The main member of a rocking beam that joins the two front casters of a robot, 760 kg laden.

- Datum: the pivot axis, horizontal and fore-and-aft. A welded steel boss, 40 mm in diameter, forms the pivot between two supports 64 mm apart.
- Casters: swivel axes 140 mm to each side. Each bolts under a steel plate 108 mm wide and 10 thick, whose underside is 15 mm above the axis. The caster trails by 30 mm in any direction.
- Below: polyurethane buffers, 25 mm in diameter, stand 52 mm to each side with their tops 37 mm under the axis. They must stop the beam at 2 degrees either way. Midway between them a fixed steel plate, 40 mm wide, lies under the beam, its top also 37 mm under the axis.
- Above: a tray, 73 mm over the axis. Under it, 135 mm to the right, a cable saddle reaches down to 57.5 mm over the axis.
- Worst load: 5.2 kN at the pivot, in a hard stop.
- One per robot, 200 a year.

Each caster carries 2.6 kN, and the beam must pass that over the caster plates in little height. One laser-cut S235 plate, 20 mm thick, does it.

The weak section is at the inner edge of a caster plate, 86 mm from the pivot, where 30 mm of web stand above the plate. There the stress is 2600 x 54 / (20 x 30² / 6) = 47 MPa. In a stop the casters trail backward, which also twists the web: 2600 x 30 / (0.23 x 30 x 20²) = 28 MPa of shear, 68 MPa combined. Weld toes see more and are to be tested.

To keep that depth, the top edge stays 55 mm above the axis out to 100 mm and only then slopes to 39 at the tips. Each caster plate sits in a notch and is welded along its top and its inner edge.

The lower edge runs 34.7 mm under the axis, so it meets a buffer after 2 degrees.

The model, in OpenSCAD:

```openscad
// Beam web. About its pivot, with y up and z along the pivot axis; one face of the web lies at z = 0. Each caster plate lies in a notch and is welded along its top and its inner edge, so that the web has no bare neck.

$fn = 96;

GROUND_CLEARANCE = 30;
WHEEL_D = 170;
AXLE_Z = WHEEL_D / 2;
TILT = 2;
BOSS_D = 40;
BUFFER_D = 25;
BUFFER_HEIGHT = 10;
BEAM_ARM = 52;
CASTER_HEIGHT = 100;
CASTER_TOP = 88;
CASTER_PLATE = [108, 92];  // longer than the caster's top, for the weld under it
CASTER_PLATE_T = 10;
CASTER_WELD = 8;
FRONT_CASTER = [140, 325];
BEAM_T = 20;
BEAM_TOP = 140;
BEAM_SHOULDER = 100;
BEAM_TIP = 124;
BASE_T = 8;
BASE_TOP = GROUND_CLEARANCE + BASE_T;
WELD_PLAY = 0.3;
CORNER_R = 4;
eps = 0.01;

// The corner of a lower edge that meets the buffer on that arm after so many degrees: along and up from the pivot, which lies at AXLE_Z here.
function keel(arm, angle, pivot_z = AXLE_Z) =
    let (reach = arm + BUFFER_D / 2, depth = pivot_z - BASE_TOP - BUFFER_HEIGHT)
    [reach + 4, pivot_z - AXLE_Z - depth * cos(angle) + reach * sin(angle)];

seat = CASTER_HEIGHT + CASTER_PLATE_T - AXLE_Z;
root = FRONT_CASTER[0] - CASTER_PLATE[0] / 2;
tip = FRONT_CASTER[0] + CASTER_TOP / 2;
right = [
    keel(BEAM_ARM, TILT),
    [root, CASTER_HEIGHT - 2 * CASTER_WELD - AXLE_Z],
    [root, seat],
    [tip, seat],
    [tip, BEAM_TIP - AXLE_Z],
    [BEAM_SHOULDER, BEAM_TOP - AXLE_Z]
];

module side() {
    offset(r = CORNER_R) offset(delta = -CORNER_R)
        polygon(concat(right, [for (i = [len(right) - 1 : -1 : 0]) [-right[i][0], right[i][1]]]));

    // The lower corners of the tips stay sharp, where the web sits on the caster plates.
    for (m = [0, 1])
        mirror([m, 0])
            translate([tip - CORNER_R - 1, seat])
                square(CORNER_R + 1);
}

difference() {
    linear_extrude(BEAM_T) side();
    translate([0, 0, -eps])
        cylinder(d = BOSS_D + WELD_PLAY, h = BEAM_T + 2 * eps);
}
```
